Each leg of a walking toy is swung by a lever inside the body. A toy has two, so 120,000 are made a year.

Distances along the hip axis are from the toy's middle plane.
- The leg's stub ends at 16.2 mm. It has six spline teeth, 7.7 mm over the tips, 6.2 mm at the root and 1.8 mm wide, up to a shoulder at 20.0 mm. One tooth points along the lever. The end takes a 2.6 mm screw.
- The body's bush ends at 20.2 mm.
- A 4 mm crank pin circles at 8.6 mm radius round a centre 33.5 mm from the hip. Its web ends at 16.9 mm, its tip at 20.6 mm.
- The pin enters from the middle, unseen, when the body is closed.
- A child's hand can put 1.7 N m on the leg at the end of its stride. Joints are greased.

The crank pin comes as near to the hip as 25 mm and as far as 42.1 mm, so the lever has a slot instead of a hole. The slot is 4.2 mm wide and leaves 0.6 mm beyond the pin at each end. A 45 degree lead-in, 0.6 mm wide at the face, guides the pin in when the body closes.

At the end of the stride the pin is 32.4 mm out and holds 1.7 N m with 52 N. The side of the slot that it presses on is 3.8 x 2.4 mm at its inner end and by estimate sees 40 MPa, which is to be tested. Acetal should take that briefly, and slides well on the pin.

The hub is 12 mm across and runs from 14.9 to 20.0 mm, so it is deep enough for the whole spline and keeps 0.2 mm from the bush. A 1.3 mm floor closes the socket, and the screw clamps through it. The lever is alike for both legs, so one mould serves.

CAD program (CadQuery, mm):

```python
"""Hip lever."""

import math
import cadquery as cq

PIN_DRAFT = 0.6
PLAY = 0.2  # running fits of moulded pieces
HIP = (3, 102)
STRIDE, ANKLE_HEIGHT = 21, 20
SWING = math.degrees(math.atan2(STRIDE, HIP[1] - ANKLE_HEIGHT))

BIG = dict(d=2.6, pilot=2.05, clear=2.8, well=5.4, boss=6)
CRANK_AT = (-30, 15)
CRANK_PIN = 4
LEVER_Z, LEVER_SOCKET, LEVER_FLOOR = (17.4, 19.8), 16.2, 1.3
CRANK_REACH = math.hypot(*CRANK_AT)
THROW = CRANK_REACH * math.tan(math.radians(SWING))
SLOT_WIDTH = CRANK_PIN + PLAY
SLOT_LENGTH = 2 * (THROW + 0.5) + SLOT_WIDTH
STUB, SPLINE_ROOT, SPLINE_TOOTH, HIP_BUSH = 8, 6.2, 1.8, 20.2


def tooth_outline(grow):
    """The outline of a pair of opposite teeth, with round corners."""
    tip = STUB / 2 - 0.15
    return cq.Sketch().rect(2 * (tip + grow), SPLINE_TOOTH + 2 * grow).vertices().fillet(0.3 + grow)


def hip_spline(z0, z1, grow=0):
    """The six teeth on the end of the leg's stub, true at their tip z0; they bear 2 N m."""
    high = z1 - z0
    spread = high * math.tan(math.radians(PIN_DRAFT))
    root = cq.Workplane("XY", origin=(0, 0, z0)).circle(SPLINE_ROOT / 2 + grow).extrude(high, taper=-PIN_DRAFT)
    teeth = (
        cq.Workplane("XY", origin=(0, 0, z0))
        .placeSketch(tooth_outline(grow), tooth_outline(grow + spread).moved(cq.Location(cq.Vector(0, 0, high))))
        .loft(ruled=True)
    )
    return [root] + [teeth.rotate((0, 0, 0), (0, 0, 1), a) for a in (0, 60, 120)]


# the arm: tangents between a round hub and a round end, with the crank pin's slot
HUB_R, END_R = 6.5, 5.5
END_X = CRANK_REACH + THROW + 0.5
lean = math.acos((HUB_R - END_R) / END_X)
c, s = math.cos(lean), math.sin(lean)

lever = (
    cq.Workplane("XY", origin=(0, 0, LEVER_Z[0]))
    .moveTo(HUB_R * c, -HUB_R * s)
    .lineTo(END_X + END_R * c, -END_R * s)
    .threePointArc((END_X + END_R, 0), (END_X + END_R * c, END_R * s))
    .lineTo(HUB_R * c, HUB_R * s)
    .threePointArc((-HUB_R, 0), (HUB_R * c, -HUB_R * s))
    .close()
    .moveTo(CRANK_REACH, 0)
    .slot2D(SLOT_LENGTH, SLOT_WIDTH)
    .extrude(LEVER_Z[1] - LEVER_Z[0])
)

# the slot's lead-in
lever = lever.edges(cq.selectors.BoxSelector((20, -3, LEVER_Z[0] - 0.1), (45, 3, LEVER_Z[0] + 0.1))).chamfer(0.6)

# the boss round the hip
boss_z0, boss_z1 = LEVER_SOCKET - LEVER_FLOOR, HIP_BUSH - PLAY
lever = lever.union(cq.Workplane("XY", origin=(0, 0, boss_z0)).circle(6).extrude(boss_z1 - boss_z0))

# the socket of the leg's spline, and its screw's hole
for tool in hip_spline(LEVER_SOCKET, HIP_BUSH, 0.05):
    lever = lever.cut(tool)
lever = lever.cut(cq.Workplane("XY", origin=(0, 0, 10)).circle(BIG["clear"] / 2).extrude(15))

result = lever
```
